A survey drone's nose hatch is held by a magnet at its rear. This part holds its front.

- It is fixed under the hatch, on the centreline. The hatch's inside is curved there, by a few tenths of a millimetre over a 10 mm square.
- The hatch rests on a ledge 0.9 mm thick, whose inner edge lies 7.2 mm behind the hatch's front, measured level. The hatch slopes down towards the nose, by about 32° at the part, and the ledge's edge is cut upright. The ledge's underside is 1.0 mm below the hatch's inside.
- The part must hook under that edge when the hatch is slid forward at a slight tilt, and let go the same way.
- Air suction lifts the front of the hatch with about 3 N.
- Outdoors, -20 to 45 °C. 60 a year.

A pad and a lip do this job. The pad is 14 mm wide and reaches 10 mm behind the ledge's edge. Its top is cut to the hatch's own curve, less 0.1 mm for glue, because a flat pad would touch only in places.

Because the ledge's edge is cut upright through the slope, the lip, which reaches 4.5 mm past the top of that edge, has about 4 mm under the ledge. It starts at least 1.3 mm below the hatch's inside, so it clears the ledge by 0.3 mm or more, and its top then falls away by 2 mm to let the hatch go in tilted. At the root, 1.5 mm behind the ledge's edge, it is 1.6 mm thick. With the whole load at the tip, 3 N x 6 mm over 14 x 1.6² / 6 is about 3 MPa, which is little for ASA.

I print it in ASA, which stands sunlight. It lies on its side, so the layers run along the lip and bending doesn't pull them apart.

The model, in FreeCAD:

```python
"""Nose tongue: a hook for the front of the nose hatch, with its pad crowned to the hatch's curve.

x runs across, y forward along the hatch and z out through it; y = 0 is at the ledge's edge, z = 0 where a flat pad would touch the hatch.
In the tables, stations run aft from the drone's nose, offsets from its centreline and heights from its chord plane.
"""

import math
import FreeCAD as App
import Part
from FreeCAD import Vector

ROOT, TIP = 179, 861  # wing seam, winglet seam
LEADING = [(0, 1), (35, 9), (58, 27), (81, 68), (105, 127), (128, 173), (151, 201), (ROOT, 221), (215, 240.5), (260, 264.5), (TIP, 585)]  # offset, station
TRAILING = [(0, 704), (20, 696), (38, 679), (57, 661), (88, 639), (130, 622), (ROOT, 616), (256, 619), (348, 630), (415, 644), (480, 662), (560, 684.5), (TIP, 771)]
CROWN = [(0, 61), (40, 59), (71, 53), (105, 43), (140, 34), (ROOT, 28), (260, 23), (415, 18.5), (600, 15.3), (TIP, 11.3)]  # offset, greatest height
CHORD_SHARES = (0, 0.0125, 0.05, 0.1, 0.2, 0.3, 0.4, 0.5, 0.6, 0.7, 0.8, 0.9, 1)
BODY_FOIL = (0, 0.28, 0.54, 0.73, 0.93, 1, 0.99, 0.93, 0.83, 0.68, 0.49, 0.26, 0)
ROOT_FOIL = (0, 0.25, 0.52, 0.72, 0.94, 1, 0.95, 0.82, 0.65, 0.47, 0.31, 0.155, 0)
EDGE_ROUND = 0.5  # half thickness inside the trailing edge
BODY_SKIN = 0.9
BOND = 0.1  # glue line
RIM = 0.075  # half the glue line between an upper and a lower skin
HATCH_FIRST = 7  # first station of the nose hatch
LEDGE_W = 8
LEDGE_DROP = BOND + BODY_SKIN
TONGUE_W, TONGUE_PAD, TONGUE_LIP, TONGUE_T, TONGUE_DIP = 14, 10, 4.5, 1.6, 2


def fair(table):
    """The natural cubic spline through (u, value) rows, straight beyond its ends."""
    u, v = zip(*table)
    n = len(u) - 1
    h = [b - a for a, b in zip(u, u[1:])]
    slope = [(b - a) / step for a, b, step in zip(v, v[1:], h)]
    pivot, rest, bend = [1.0] * n, [0.0] * n, [0.0] * (n + 1)
    for i in range(1, n):
        share = h[i - 1] / pivot[i - 1] if i > 1 else 0
        pivot[i] = 2 * (h[i - 1] + h[i]) - share * h[i - 1]
        rest[i] = 6 * (slope[i] - slope[i - 1]) - share * rest[i - 1]
    for i in range(n - 1, 0, -1):
        bend[i] = (rest[i] - h[i] * bend[i + 1]) / pivot[i]

    def at(t):
        i = min(max(sum(knot <= t for knot in u) - 1, 0), n - 1)
        d = min(max(t - u[i], 0), h[i])
        start = slope[i] - h[i] * (2 * bend[i] + bend[i + 1]) / 6
        jerk = (bend[i + 1] - bend[i]) / h[i]
        return v[i] + d * (start + d * (bend[i] / 2 + d * jerk / 6)) + (t - u[i] - d) * (start + d * (bend[i] + d * jerk / 2))

    return at


def both_sides(table):
    return fair([(-x, v) for x, v in table[:0:-1]] + table)


def foil(shares):
    return fair([(math.sqrt(c), h) for c, h in zip(CHORD_SHARES, shares)])


def ease(t):
    return math.sin(math.pi / 2 * min(max(t, 0), 1)) ** 2


def spaced(a, b, count):
    return [a + (b - a) * k / count for k in range(count + 1)]


leading = both_sides(LEADING)
trailing = both_sides(TRAILING)
greatest = both_sides(CROWN)
body_foil, root_foil = foil(BODY_FOIL), foil(ROOT_FOIL)


def height(x, s):
    """How far the forming tool of the upper skin stands from its parting plane, near the nose."""
    front, back = leading(x), trailing(x)
    share, full = (s - front) / (back - front), 1 - ease(abs(x) / (ROOT + 40))
    shape = full * body_foil(math.sqrt(share)) + (1 - full) * root_foil(math.sqrt(share))
    return greatest(x) * shape + EDGE_ROUND * share * math.sqrt(math.tanh((back - s) / 2))


def normal(x, s):
    step = 1e-5
    across = height(x + step, s) - height(x - step, s)
    along = height(x, s + step) - height(x, s - step)
    return Vector(-across / (2 * step), along / (2 * step), 1).normalize()


def skin_z(x, s, grow=0):
    """The height of the inside of the upper skin, or of a layer that lies further out by grow."""
    return height(x, s) + RIM + grow / normal(x, s).z


def curve(points):
    spline = Part.BSplineCurve()
    spline.interpolate(Points=points, Parameters=[float(k) for k in range(len(points))])
    return spline.toShape()


def strip(inner, outer):
    """The closed section of a skin between two rows of points."""
    return Part.Wire([curve(inner), Part.makeLine(inner[-1], outer[-1]), curve(outer[::-1]), Part.makeLine(outer[0], inner[0])])


def patch(low, high, s, width, length):
    """A layer that follows the upper skin over a rectangle about (0, s), from low off the skin to high above it."""
    rows = spaced(s - length / 2, s + length / 2, 10)
    sections = []
    for u in spaced(-width / 2, width / 2, 8):
        inner = [Vector(u, -v, skin_z(u, v, low)) for v in rows]
        outer = [Vector(u, -v, skin_z(u, v) + high) for v in rows]
        sections.append(strip(inner, outer))
    return Part.makeLoft(sections, True, False)


def under_deck(s, corners):
    """The plane that lies along the inside of the deck at (0, s), sunk until a flat pad with these corners clears it."""
    out = normal(0, s)
    plane = App.Placement(Vector(0, -s, skin_z(0, s)), App.Rotation(Vector(0, 0, 1), out))
    points = [plane.multVec(corner) for corner in corners]
    sink = max(0, *((p.z - skin_z(p.x, -p.y)) * out.z for p in points))
    return App.Placement(plane.Base - out * sink, plane.Rotation)


def tongue_place():
    edge, half = HATCH_FIRST + LEDGE_W, TONGUE_PAD / 2
    pad = under_deck(edge + half * normal(0, edge + half).z, [Vector(a * TONGUE_W / 2, b * half, 0) for a in (-1, 1) for b in (-1, 1)])
    return App.Placement(pad.multVec(Vector(0, half, 0)), pad.Rotation)


def make_tongue(top):
    """Bonded under a hatch's front; its lip slides under the ledge."""
    under = LEDGE_DROP + 0.3
    profile = [(-TONGUE_PAD, top), (-TONGUE_PAD, -under), (-TONGUE_PAD + 3, -under - TONGUE_T), (0, -under - TONGUE_T), (TONGUE_LIP - 1, -under - TONGUE_DIP - 1),
               (TONGUE_LIP, -under - TONGUE_DIP - 1), (TONGUE_LIP, -under - TONGUE_DIP), (0, -under), (-1.5, -under), (-1.5, top)]
    points = [Vector(-TONGUE_W / 2, y, z) for y, z in profile]
    return Part.Face(Part.makePolygon(points + points[:1])).extrude(Vector(TONGUE_W, 0, 0))


plain, place = make_tongue(3 - BOND), tongue_place()
hatch = patch(-BOND, 20, TONGUE_PAD / 2 - place.Base.y, 2 * TONGUE_W, 2 * TONGUE_PAD)

result = plain.cut(hatch.transformed(place.inverse().toMatrix()))
Part.show(result)
```
